A welding robot's elbow has a wiring box on its flank, and this cover shuts it. It also carries the welding lead. Positions are (x, y) in mm on the box's milled face, from the elbow's datum; heights are off that face.

The window's corners are (70, 76), (143, 76), (143, -84) and (70, -36). M6 threads lie at (150, 86), (61, 86), (61, -40) and (151, -102). Inside, near (132, 14), a cable bows out to a height of 11.

Outside, a saddle clamp with a 58 x 18 foot sits at height 19, with M5 screws at (109, 59) and (85, 25). A lead bracket with a 48 x 26 foot sits at height 6, with M5 screws at (120.5, -86.5) and (137, -96). The 18 mm lead pulls on both as the arm moves. Expect spatter and knocks. Quantity: 1,500 a year.

Two seats at different heights, threads in both and a hollow for the cable make this a casting. At 1,500 a year a sand pattern is enough, and A356 keeps the elbow light.

The rim is 6 mm thick. It takes the four M6 screws and gives the bracket's M5 screws 6 mm of thread. From it a crown rises to 19 mm for the clamp. Its lower edge slants back, so that the bracket's foot lies flat on the rim.

The hollow is 13 mm deep, 2 mm more than the cable's bow. That leaves 6 mm of metal under the clamp, again enough for M5 threads. The crown's sides slope at 20 degrees and the hollow's at 12, so both leave the sand easily. Only the seat is milled. The holes are drilled and tapped from that side, and the cover is painted.

The part in CadQuery (millimetres):

```python
"""Elbow cover."""

import cadquery as cq

CLEARANCE = {3: 3.4, 4: 4.5, 5: 5.5, 6: 6.6, 8: 9, 10: 11, 16: 18}
CLAMP_HOLES = 21
ELBOW_COVER_RIM, ELBOW_COVER_HIGH = 6, 19
ANGLE_HOLES = [(-19, 0), (-38, 0)]
ELBOW_COVER_SCREWS = [(150, 86), (61, 86), (61, -40), (151, -102)]
ELBOW_COVER = [(52, 96), (161, 96), (161, -112), (137, -112), (52, -61)]
ELBOW_COVER_CROWN = [(64, 79), (146, 77), (148, -56), (130, -70), (66, -26)]
ELBOW_COVER_HOLLOW = [(69, 74), (141, 72), (143, -53), (129, -63), (71, -23)]


def level(z):
    """A sketch plane seen from above: x, y."""
    return cq.Workplane("XY", origin=(0, 0, z))


def outline(corners, radius):
    """A sketch from corners (u, v), all rounded."""
    return cq.Sketch().polygon(corners + corners[:1]).vertices().fillet(radius)


def prism(sketch, plane, height, draft, edge):
    """An extrusion off a sketch plane, with draft and a rounded far edge."""
    return plane.placeSketch(sketch).extrude(height, taper=draft).faces(">Z").edges().fillet(edge)


def elbow_cover_shell():
    rim = prism(outline(ELBOW_COVER, 9), level(-2), ELBOW_COVER_RIM + 2, 3, 2)
    crown = prism(outline(ELBOW_COVER_CROWN, 16), level(ELBOW_COVER_RIM - 1), ELBOW_COVER_HIGH - ELBOW_COVER_RIM + 1, 20, 5)
    return rim.union(crown)


def elbow_cover_room():
    return prism(outline(ELBOW_COVER_HOLLOW, 13), level(-2), ELBOW_COVER_HIGH - 4, 12, 3)


angle_seat = cq.Workplane("XY", origin=(104, -77, ELBOW_COVER_RIM)).transformed(rotate=(0, 0, 150))
clamp_seat = cq.Workplane("XY", origin=(97, 42, ELBOW_COVER_HIGH)).transformed(rotate=(0, 0, 56))

result = (
    elbow_cover_shell()
    .cut(elbow_cover_room())
    .cut(cq.Workplane("XY").box(130, 230, 5, centered=False).translate((40, -120, -5)))
    .copyWorkplane(level(ELBOW_COVER_RIM))
    .pushPoints(ELBOW_COVER_SCREWS)
    .hole(CLEARANCE[6], ELBOW_COVER_RIM)
    .copyWorkplane(angle_seat)
    .pushPoints(ANGLE_HOLES)
    .hole(5, ELBOW_COVER_RIM)
    .copyWorkplane(clamp_seat)
    .pushPoints([(CLAMP_HOLES, 0), (-CLAMP_HOLES, 0)])
    .hole(5, 9)
)
```
